- Job: carry a clamp's air cylinder and the guides of its moving tray, overhung from a machine.
- Datum: the thrust line at the cylinder's front face; x runs level toward the machine bolts.
- Cylinder: behind the datum, 65.5 square with 4 mm corners; four M8 threads on a 46.5 square. An air elbow, 14 across its corners, stands on its top at x = -8, 8.2 behind the datum, so the bar must be open above it.
- Machine: two M10 bolts parallel to the thrust line, at x = 116 and 196.
- Guides: two press-in bushes, 23 outside and 30 long, in H7 seats at x = ±55.
- Room: the retracted tray brings a 30 mm round socket to 12 ahead on the thrust line, and others to 18 ahead at x = ±55. Stops on the guide rods come to 24 behind.
- Also carries a number plate on two 2.5 mm pins 21 apart, and an M5 earth screw.
- Loads: 1,960 N rearward on the thrust line, or 1,178 N at 105 to either side of it or 45 below it.
- Dry indoor air; 20 a year.

The bushes set the thickness: 30 mm supports them fully and fits the room between sockets and stops. I mill the bar from S355 in two set-ups, drill its top and one end in two more, and zinc plate it with the bores masked.

The cylinder sits in a pocket 78 wide and 14 deep. A further 1 mm recess, 66 square, centres it with 0.25 to each side. Its screw heads sink into 14 mm counterbores from the tray side, with 6.5 mm of steel under them. A 32 mm hole admits the centre socket.

With the load 105 to the far side, the floor at the screws sees at most 1,178 × 128 = 151 N·m. The net 47 × 15 section has 86 MPa. At the nearer machine bolt, 260 N·m on 44 × 30 gives 39 MPa, so the arm drops from 75 to 55 high. The inside corners of that step have a 4.5 radius for an 8 mm cutter. With the load 45 below, at most 1,178 × 45 = 53 N·m twists the floor; the 32.5 × 15 strip between the counterbores would take all of it at 29 MPa of shear.

The part in build123d (millimetres):

```python
"""Bar. The tray's side lies on z = 0, the cylinder's on top; y is up in the machine. The brief's datum is at z = 15, and ahead is -z."""

import math
from build123d import *

LOW = (Align.CENTER, Align.CENTER, Align.MIN)
HIGH = (Align.CENTER, Align.CENTER, Align.MAX)
LEAD_IN, SMALL_LEAD_IN = 0.5, 0.3  # chamfers at the bores' mouths, and at the cylinder's recess
M5 = 5
M8_CLEAR = 9
M10_CLEAR = 11
M5_CORE = 4.2
M8_HEAD_BORE, M8_HEAD_DEPTH = 14, 8.5  # for ISO 4762 heads
CYL_SIDE = 65.5
CYL_CORNER = 4
CYL_SCREWS = 46.5  # square of the four M8 fixings
BAR_THICK, HEAD_HIGH, ARM_HIGH = 30, 75, 55
BAR_LEFT, BAR_STEP, BAR_RIGHT = -78, 87, 222
BAR_CORNER, BAR_EDGE = 1.5, 1
BAR_ROOT = 4.5  # left by an 8 mm cutter
BAR_TOP = [(BAR_LEFT, HEAD_HIGH / 2, BAR_CORNER), (BAR_STEP, HEAD_HIGH / 2, BAR_CORNER), (BAR_STEP, ARM_HIGH / 2, BAR_ROOT), (BAR_RIGHT, ARM_HIGH / 2, BAR_CORNER)]
BAR_BOTTOM = [(x, -y, radius) for x, y, radius in BAR_TOP]
BAR_OUTLINE = BAR_BOTTOM[:1] + BAR_TOP + BAR_BOTTOM[:0:-1]  # corners and their radii, clockwise
POCKET_WIDTH, POCKET_DEPTH = 78, 14
CYL_SEAT, CYL_SEAT_PLAY = 1, 0.25  # a recess in the pocket's floor centres and clocks the cylinder
CYL_SEAT_SIDE, CYL_SEAT_CORNER = CYL_SIDE + 2 * CYL_SEAT_PLAY, CYL_CORNER + CYL_SEAT_PLAY
HOST_HOLES = (116, 196)  # for the host's two M10 bolts
ROD_WAY = 32  # lets the centre socket into the bar
GUIDE_SPAN = 110
BUSH_D = 23
BUSH_LEAD, BUSH_LEAD_ANGLE = 1, 30
PLATE_AT = (-59, 18.5)
PIN_D = 2.5
PIN_SPAN = 21
PIN_HOLE_DEPTH = 7
EARTH_AT = (30, 24)  # M5 bonding screw in the left end: above the middle, and from the tray side
EARTH_THREAD = 9
EARTH_DRILL = 12


def rim(part, radius, z):
    """The full circles of that radius at that height."""
    return part.edges().filter_by(GeomType.CIRCLE).filter_by(lambda e: e.is_closed and abs(e.radius - radius) < 0.01 and abs(e.arc_center.Z - z) < 0.01)


with BuildPart() as bar:
    with BuildSketch() as outline:
        Polygon(*[(x, y) for x, y, _ in reversed(BAR_OUTLINE)], align=None)
        for x, y, radius in BAR_OUTLINE:
            fillet(outline.vertices().sort_by_distance((x, y, 0))[0], radius)
    extrude(amount=BAR_THICK)
    with Locations((0, 0, BAR_THICK)):  # the cylinder's pocket
        Box(POCKET_WIDTH, 2 * HEAD_HIGH, POCKET_DEPTH, align=HIGH, mode=Mode.SUBTRACT)
    chamfer(bar.edges().group_by(Axis.Z)[0] + bar.edges().group_by(Axis.Z)[-1], BAR_EDGE)
    with BuildSketch(Plane.XY.offset(BAR_THICK - POCKET_DEPTH)):
        RectangleRounded(CYL_SEAT_SIDE, CYL_SEAT_SIDE, CYL_SEAT_CORNER)
    extrude(amount=-CYL_SEAT, mode=Mode.SUBTRACT)
    chamfer(bar.edges(Select.LAST).group_by(Axis.Z)[-1], SMALL_LEAD_IN)
    with Locations(Plane.XY.rotated((180, 0, 0))):
        Hole(ROD_WAY / 2)
        with GridLocations(CYL_SCREWS, CYL_SCREWS, 2, 2):  # ISO 21287 pattern
            CounterBoreHole(M8_CLEAR / 2, M8_HEAD_BORE / 2, M8_HEAD_DEPTH)
        with GridLocations(GUIDE_SPAN, 0, 2, 1):
            Hole(BUSH_D / 2)
        with Locations(*[(x, 0) for x in HOST_HOLES]):
            Hole(M10_CLEAR / 2)
    chamfer(rim(bar, ROD_WAY / 2, 0) + rim(bar, BUSH_D / 2, BAR_THICK) + rim(bar, M10_CLEAR / 2, 0) + rim(bar, M10_CLEAR / 2, BAR_THICK), LEAD_IN)
    with GridLocations(GUIDE_SPAN, 0, 2, 1):
        Cone(BUSH_D / 2 + BUSH_LEAD * math.tan(math.radians(BUSH_LEAD_ANGLE)), BUSH_D / 2, BUSH_LEAD, align=LOW, mode=Mode.SUBTRACT)
    with Locations(Location((PLATE_AT[0], HEAD_HIGH / 2, PLATE_AT[1]), (-90, 0, 0))):
        with GridLocations(PIN_SPAN, 0, 2, 1):
            Hole(PIN_D / 2, PIN_HOLE_DEPTH)
    with Locations(Location((BAR_LEFT, *EARTH_AT), (0, -90, 0))):
        Hole(M5_CORE / 2, EARTH_DRILL)
        Hole(M5 / 2, EARTH_THREAD)

result = bar.part
```
